- Keeps an aluminium piston head from touching its aluminium cylinder.
- Cylinder: honed to 220 mm, greased.
- Piston head: 218.6 across, in one piece, with a groove 12.5 wide whose floor is 216.6 across. The part must get into it over the head.
- Motion: 80.4 mm strokes at about 32 mm/s.
- Side load: up to 9.8 kN, when the rack's teeth push the piston away at 8 bar.
- −20 to 80 °C, assembled at about 20 °C. It must not jam when hot.
- The seal is a separate O-ring.
- Needed: 1,000 a year, two in each actuator.

The groove is closed on both sides, so the ring has to spring open over the head. It is acetal, which slides well on aluminium, turned to size from tube and split.

- At 1.6 thick it measures 219.8 across in its groove. That leaves 0.1 to the bore all round and keeps the head 0.6 below the sliding face.
- At 12 wide it has 0.5 of play in the groove. The side load gives 9,800 / (12 × 219.8) = 3.7 MPa.
- The split is 6 mm wide. From 20 to 80 °C the ring's 685 mm length grows about 3.6 mm more than the aluminium's, so the gap never closes.

Turning holds the thickness that sets the running clearance, and a plain tube needs no mould.

The model, in build123d:

```python
"""Wear ring."""

from build123d import *

BAND_T = 1.6
BAND_GAP = 6
WEAR_RING_W = 12
WEAR_RING_D = 216.6
groove_d = WEAR_RING_D
width = WEAR_RING_W

with BuildPart() as band:
    with BuildSketch():
        Circle(groove_d / 2 + BAND_T)
        Circle(groove_d / 2, mode=Mode.SUBTRACT)
        Rectangle(groove_d, BAND_GAP, align=(Align.MIN, Align.CENTER), mode=Mode.SUBTRACT)
    extrude(amount=width / 2, both=True)

result = band.part
```
